- A plug-in monitoring card enters a power supply through its rear panel; this part carries it and holds its socket.
- Datum, in mm: x from the card's middle (right as seen from the case's front), y forward from the panel's inner face, z up from the card's underside.
- Card: 110 g, 56 wide, 24 high, reaching y 92.8. Its tongue, 30 x 1.6 and 7 long, is at x -5, z 12.
- Card screws: M3 at x ±37, z 12, through clear holes in the 1.2 panel.
- Socket: snaps into a 38 x 10 cut-out in 1.2 sheet and stands 7.5 towards the card. It must stay 1 short of the card's end, as the card seats on the panel.
- Above: the lid, at z 32.6. Below: mains leads, whose adhesive clip needs a flat face of 16 x 11.5.
- Indoor air up to 60 °C; 50,000 a year.

The card needs guidance on four sides and a firm wall at its end. A folded trough gives both from one piece of 1.2 mm galvanised DX51D, stamped in a progressive die, welded to the rear panel and then coated.

Inside it is 57 mm wide, 0.5 mm more than the card at each side. Lips 50 mm long turn in over the card with 0.6 mm of play, so it cannot tip up on its way to the socket.

The end wall's face stands at y 101.3: 92.8 for the card, 1 for the gap and 7.5 for the socket. It backs the socket when the card is pushed in. Its cut-out sits 5 mm off the middle with the tongue, so a card that is upside down meets the socket 10 mm out of line.

At the panel both sides turn outwards into ears for the spot welds. The ears also carry the card's M3 threads, in drawn collars 2.3 mm long. The plain floor leaves room for the cable clip.

The part in FreeCAD (millimetres):

```python
"""Card guide. A trough for the network card. Origin: under the card's middle line, on the rear panel's inner face, at the underside of the trough's floor. So the card's underside is at z 1.2; y runs backwards, and the trough lies at negative y."""

import math
import FreeCAD as App
import Part
from FreeCAD import Vector

D = 460
T = 1.2  # sheet, and its inside bend radius
BEND = 2 * T
LAP = 14  # flanges that are welded or screwed
COLLAR = {3: 1.1}  # height of tapped collars
CARD = (56, 94, 24)
CARD_SCREWS = (-37, 37)
GUIDE_Y = 356.3
EDGE = (38, 10, 8)
TONGUE_X = -5
X, Y, Z = Vector(1, 0, 0), Vector(0, 1, 0), Vector(0, 0, 1)


def flange(corner, out, up, length, reach, t=T):
    """A square bend and its leg. corner: middle of the outside edge; the sheet runs out to it, the leg reaches up from it."""
    s = math.sqrt(0.5)
    along = out.cross(up)
    start = corner - along * (length / 2)

    def at(a, b):
        return start + out * a + up * b

    profile = Part.Wire([
        Part.Arc(at(-2 * t, 0), at(-2 * t + 2 * t * s, 2 * t - 2 * t * s), at(0, 2 * t)).toShape(),
        Part.LineSegment(at(0, 2 * t), at(0, reach)).toShape(),
        Part.LineSegment(at(0, reach), at(-t, reach)).toShape(),
        Part.LineSegment(at(-t, reach), at(-t, 2 * t)).toShape(),
        Part.Arc(at(-t, 2 * t), at(-2 * t + t * s, 2 * t - t * s), at(-2 * t, t)).toShape(),
        Part.LineSegment(at(-2 * t, t), at(-2 * t, 0)).toShape(),
    ])
    return Part.Face(profile).extrude(along * length)


half, length, top = CARD[0] / 2 + 0.5 + T, D - T - GUIDE_Y, CARD[2] + 0.6 + 2 * T
high = top - BEND

guide = Part.makeBox(
    2 * (half - BEND), length - 2 * BEND, T, Vector(BEND - half, BEND - length, 0)
)
flanges = [flange(Vector(0, -length, 0), Y * -1, Z, 2 * (half - BEND), high)]
for side in (-1, 1):
    flanges += [
        flange(Vector(side * half, -length / 2, 0), X * side, Z, length - 2 * BEND, high),
        flange(Vector(side * half, -31, top), Z, X * -side, 50, 7),  # holds the card down
        flange(Vector(side * (half - T), 0, (high + 5) / 2), Y, X * side, high - 5, LAP - 0.5),
    ]
guide = guide.multiFuse(flanges)

window = Part.makeBox(
    EDGE[0], 6, EDGE[1],
    Vector(TONGUE_X - EDGE[0] / 2, -length - 3, T + CARD[2] / 2 - EDGE[1] / 2),
)
window = window.makeFillet(0.6, [e for e in window.Edges if e.BoundBox.YLength > 1])
guide = guide.cut(window)

# Tapped collars
screws = [(x, T + CARD[2] / 2) for x in CARD_SCREWS]
collars = [
    Part.makeCylinder((3 + T) / 2, COLLAR[3], Vector(x, -T, z), Y * -1) for x, z in screws
]
holes = [
    Part.makeCylinder(3 / 2, T + COLLAR[3], Vector(x, 0, z), Y * -1) for x, z in screws
]

result = guide.multiFuse(collars).cut(Part.makeCompound(holes)).removeSplitter()
Part.show(result)
```
